The front axle of a hand-steered toy locomotive runs in a tube of 4 mm outside diameter, and two upright cheeks hang that tube from a turning plate. Measured from the tube's centre, the turning plate's underside is 6 mm above. It is 3 mm thick, with a slot 11.92 mm long and 2.92 mm wide centred over the tube, which is 0.08 mm under the tab each way. The locomotive's floor lies directly on that plate and must not be scraped when it turns. The ground is 12.5 mm below.

If a hand leans 50 N on the edge of the bonnet, the nearer cheek is pushed up with about 66 N and the other is pulled down with about 16 N. The tube must not slide or turn in its seat. Production is 4,000 cheeks a year.

Push is the main load here, so the cheek meets the plate with broad shoulders. It is 18 mm wide at the top, which leaves 3 mm on each side of the 12 mm tab. Those shoulders carry 66 / (2 × 3 × 3) = 3.7 MPa, which plywood bears across a small area.

The piece is laser-cut from the 3 mm sheet, with the face grain upright. The tab rises 2.7 mm into the 3 mm plate, so it stays 0.3 mm short of the floor.

The tube's seat is drilled to 3.9 mm and grips the 4 mm tube. Below it, 3 mm of wood remains, and the foot narrows to 10 mm with rounded corners, 7.5 mm off the ground. Only the tab's tight fit resists the 16 N pull on the far cheek. That grip varies with the sheet and has to be tested.

CAD program (CadQuery, mm):

```python
"""Cheek. Holds the front axle's tube; its tab ends short of the floor. Y is the height above the ground, with the tube's centre at 12.5"""

import cadquery as cq

T = 3  # sheet; the slots are cut to each batch's measured thickness
PLAY = 0.3  # between cut edges that only guide or pass
LEAD_IN = 0.4  # chamfer on the tab
TAB = 12
WHEEL_D = 25
AXLE_Z = WHEEL_D / 2
DECK_Z = 21.5  # underside of the floor
SWIVEL_Z = DECK_Z - T
CHEEK_W = (18, 10)
CHEEK_FOOT_Z = 7.5
TUBE_SEAT = 3.9


def tenon(width, height):
    """A tab's rectangle, its corners chamfered to lead it in."""
    return cq.Workplane("XY").rect(width, height).extrude(T).edges("|Z").chamfer(LEAD_IN)


top, bottom = (w / 2 for w in CHEEK_W)
cheek = (
    cq.Workplane("XY")
    .polyline([(-bottom, CHEEK_FOOT_Z), (bottom, CHEEK_FOOT_Z), (top, SWIVEL_Z), (-top, SWIVEL_Z)])
    .close()
    .extrude(T)
    .edges("|Z")
    .edges("<Y")
    .fillet(T)
    .union(tenon(TAB, 2 * (T - PLAY)).translate((0, SWIVEL_Z, 0)))
    .faces(">Z")
    .workplane(origin=(0, AXLE_Z, T))
    .hole(TUBE_SEAT)
)

result = cheek
```
